Needed: 800 a year, one for the left and one for the right rocker of a robot, all to one drawing. The part joins a bought swivel caster to the rocker's nose, a 12 mm steel plate on edge that runs lengthwise.

- Caster plate below: 100 lengthwise × 80 across, four M8 on 80 × 60, bolted from underneath.
- The rocker plate stands above, its middle 13 outboard of the swivel axis, and covers nearly the whole length.
- Load: up to 3.4 kN upward; the caster's trail moves it up to 20 to either side of the axis.
- At the top of the left rocker's swing, a switch housing comes down to a point 40 outboard of the axis and 8 above the caster plate. Stay 3 clear of it.
- Dry indoor use; the rocker is welded steel.

The pad matches the caster's plate, 100 × 80, and is laser-cut from 8 mm S355 to be welded under the rocker. The rocker plate lies between the bolt rows, so it supports the pad along its length and leaves the bolts free.

At worst the load is 13 + 20 = 33 from the rocker plate. The pad bends there with 112 Nm, over a section of 100 × 8: 105 MPa. The 8 mm also gives the M8 threads a full diameter of length.

A square upper edge would just meet the switch housing. I bevel it 5 × 45 degrees, which moves the steel back by 3.5. The bevel ends 35 from the middle and the threads reach only to 34, so they lose nothing. Both long edges get it, so one part fits either rocker and either way round, as long as the bevels face up. They are milled before welding, while the pad still fits a vise.

CAD program (build123d, mm):

```python
"""Caster pad. Its long upper edges are bevelled: at the top of the left rocker's swing, the outer one passes the switch housing."""

from build123d import *

CASTER_HOLES = (80, 60)
PAD_T = 8
PAD_SIZE = (100, 80)
PAD_BEVEL = 5
SIDES = (1, -1)
CUT = Mode.SUBTRACT


def four(size, at=(0, 0)):
    return [(at[0] + sx * size[0] / 2, at[1] + sy * size[1] / 2) for sx in SIDES for sy in SIDES]


def holes(d, points):
    """Round holes in the sketch at hand."""
    with Locations(*points):
        Circle(d / 2, mode=CUT)


side = PAD_SIZE[1] / 2
with BuildPart() as pad:
    with BuildSketch():
        RectangleRounded(*PAD_SIZE, 8)
        holes(8, four(CASTER_HOLES))
    extrude(amount=PAD_T)
    with BuildSketch(Plane.YZ):
        Polygon((side, PAD_T - PAD_BEVEL), (side, PAD_T), (side - PAD_BEVEL, PAD_T), align=None)
        mirror(about=Plane.YZ)
    extrude(amount=PAD_SIZE[0] / 2, both=True, mode=CUT)

result = pad.part
```
